On a stacker's fork carriage this plate ties two forks together and backs the pallet. From fork top and centre line, it meets the rear edges of uprights at 106 to 126 mm and 234 to 274 mm on each side, up to 445 mm high; they are most stressed at the foot, so no weld may touch them below 90 mm. Between the forks it supports a pallet stop 156 mm wide and 40 mm high that may be pushed with 2.6 kN, two 16 mm guide bushes 60 mm out and 60 mm up, and a 12 mm switch midway between them. A camera with three 16 mm lenses, 22 mm apart, looks rearward at 150 mm, on two M5 screws 100 mm apart; a 20 mm chain plate butts against the front from 200 mm up, a junction box sits at 330 mm on two M5 screws 116 mm apart, and a cable clamp 80 mm left at 360 mm on one M6 screw. We build 200 a year.

The stop sits low, while welds must stay high. That gives a plate 600 mm wide from 90 mm upward, with a tongue 168 mm wide that hangs down between the forks to their top face. The tongue stands 22 mm clear of the uprights on each side.

The push on the stop bends the tongue, most when it comes at the lower edge: 2.6 kN x 90 mm = 234 N m at its root. With 12 mm S355 that is 58 MPa, so it stays straight enough for the guide bushes.

The plate is laser-cut flat. Four windows, 70 x 100 mm, save about 2.5 kg that the forks would otherwise lift each time; their 20 mm corners keep the notches mild. A slot of 70 x 26 mm clears all three lenses. Bush holes are reamed after welding, since they need a press fit and the stop is welded on only 12 mm below them. The switch, camera, box and clamp screw into threads in the plate.

The model, in OpenSCAD:

```openscad
// Back plate. Its wings stand clear above the forks; it is welded to the uprights, the chain plate and the pallet stop.
//
// x runs forward, with the plate's rear face at -300; y runs left from the centre line, and z up from the fork top.

$fn = 96;

SIDES = [-1, 1];  // right, left

LEG_Y = 190;
HEEL_X = -300;
CARRIAGE_HALF = 300;
CARRIAGE_HIGH = 445;
BACK_T = 12;
HEEL_CLEAR = 90;
PADDLE_HALF = 78;
PADDLE_PINS_AT = [60, 60];
HEEL_BUSH_D = 16;

// Places on the plate, as [y, z]
HEEL_GUIDES = [for (side = SIDES) [side * PADDLE_PINS_AT[0], PADDLE_PINS_AT[1]]];
HEEL_SWITCH = [0, PADDLE_PINS_AT[1]];
FORK_CAMERA = [0, 150];
JUNCTION = [0, 330];
CARRIAGE_CLAMP = [80, 360];
FORK_CAMERA_SCREWS = [for (y = [-50, 50]) FORK_CAMERA + [y, 0]];
JUNCTION_SCREWS = [for (y = [-58, 58]) JUNCTION + [y, 0]];

// Corners of the left half, as [y, z, radius]
half = [
    [PADDLE_HALF + 6, 0, 5],
    [PADDLE_HALF + 6, HEEL_CLEAR, 12],
    [CARRIAGE_HALF, HEEL_CLEAR, 10],
    [CARRIAGE_HALF, CARRIAGE_HIGH, 25]
];

function xy(corner) = [corner[0], corner[1]];
function toward(a, b) = (xy(b) - xy(a)) / norm(xy(b) - xy(a));

// Arc that rounds a square corner p between its neighbours, inner or outer
function rounded(before, p, after) =
    let (u = toward(p, before), v = toward(p, after), r = p[2], steps = $fn / 4)
    [for (i = [0:steps])
        let (a = 90 * i / steps)
        xy(p) + r * (u * (1 - sin(a)) + v * (1 - cos(a)))];

// A face through square corners [u, v, radius]
module outline(corners) {
    n = len(corners);
    polygon([
        for (i = [0:n - 1])
            each rounded(corners[(i + n - 1) % n], corners[i], corners[(i + 1) % n])
    ]);
}

module rounded_rectangle(width, height, radius) {
    offset(r = radius)
        square([width - 2 * radius, height - 2 * radius], center = true);
}

module holes(places, d) {
    for (place = places)
        translate(place)
            circle(d = d);
}

module plate_profile() {
    difference() {
        outline(concat(half, [
            for (i = [len(half) - 1:-1:0]) [-half[i][0], half[i][1], half[i][2]]
        ]));

        for (side = SIDES, z = [180, 315])
            translate([side * (LEG_Y - 10), z])
                rounded_rectangle(70, 100, 20);
        translate(FORK_CAMERA)
            rounded_rectangle(70, 26, 8);

        holes(HEEL_GUIDES, HEEL_BUSH_D);
        holes([HEEL_SWITCH], 12);
        holes([CARRIAGE_CLAMP], 6);
        holes(concat(FORK_CAMERA_SCREWS, JUNCTION_SCREWS), 5);
    }
}

translate([HEEL_X, 0, 0])
    rotate([90, 0, 90])
        linear_extrude(height = BACK_T)
            plate_profile();
```
